- The part drives a drawer's rack and is also the slipping member of a friction clutch.
- Datum: the shaft axis, at the top face of the hub's collar.
- Hub: brass, 4.95 across, with a collar 10 across below. A steel shim, 10 outside and 5 inside, lies on top. A disc spring presses the stack with 55 N when 4 mm separates collar and shim.
- Rack: acetal, module 0.8, 20 degree flanks, pitch line 6.4 from the axis, teeth from 0.7 to 4.7 above the datum. Its teeth are 0.08 thinner than half the pitch; total backlash is to be 0.16.
- It must slip at about 13 N on the rack, unlubricated, without harm to the teeth.
- Stroke 57 mm, a few times a day, indoors.
- 1,500 a year.

A pitch radius of 6.4 at module 0.8 gives 16 teeth, and the stack sets the thickness at 4. The free choices are the material and how the faces are kept fit for friction.

I mould it in PA6, because unlike plastics in mesh wear better than acetal on acetal. With a friction of 0.2 on two faces and a 3.8 mean radius, 55 N gives 84 N mm, or 13 N at the rack; this needs a test. The tooth then sees 13 / (3.3 × 0.8 × 0.295), about 17 MPa, over the 3.3 of width in mesh.

The bore is 5.15, so the pinion turns freely on the hub. The teeth are 0.08 under half the pitch, which completes the backlash. The gate sits in a dimple 0.6 deep in the top face, so its torn stub cannot lift the shim.

The model, in build123d:

```python
"""Pinion."""

import math
from build123d import *

SIDES = (-1, 1)
UP = (Align.CENTER, Align.CENTER, Align.MIN)
CUT = Mode.SUBTRACT
GEAR_M = 0.8
TEETH = 16
BACKLASH = 0.16
PINION_R, TOOTH = GEAR_M * TEETH / 2, math.pi * GEAR_M
PINION_T = 4
PINION_GATE = (0, 4.2, PINION_T - 0.6)
HUB_D = 4.95

base, root, tip = PINION_R * math.cos(math.radians(20)), PINION_R - 1.25 * GEAR_M, PINION_R + GEAR_M

def flank(r, side):
    involute = lambda radius: math.tan(a := math.acos(min(base / radius, 1))) - a
    angle = (TOOTH - BACKLASH) / 4 / PINION_R + involute(PINION_R) - involute(r)
    return r * math.cos(angle), side * r * math.sin(angle)

with BuildSketch() as tooth:
    with BuildLine():
        for s in SIDES:
            ThreePointArc(flank(base, s), flank(PINION_R + 0.1, s), flank(tip, s))
        Line(flank(tip, -1), flank(tip, 1))
        Polyline(flank(base, -1), flank(root - 0.2, -1), flank(root - 0.2, 1), flank(base, 1))
    make_face()
with BuildPart() as pinion:
    with BuildSketch():
        Circle(root)
        with PolarLocations(0, TEETH):
            add(tooth.sketch)
    extrude(amount=PINION_T)
    Hole(HUB_D / 2 + 0.1)
    with Locations(PINION_GATE):  # sinks the gate mark under the clutch face
        Cone(0.9, 1.1, 1, align=UP, mode=CUT)

result = pinion.part
```
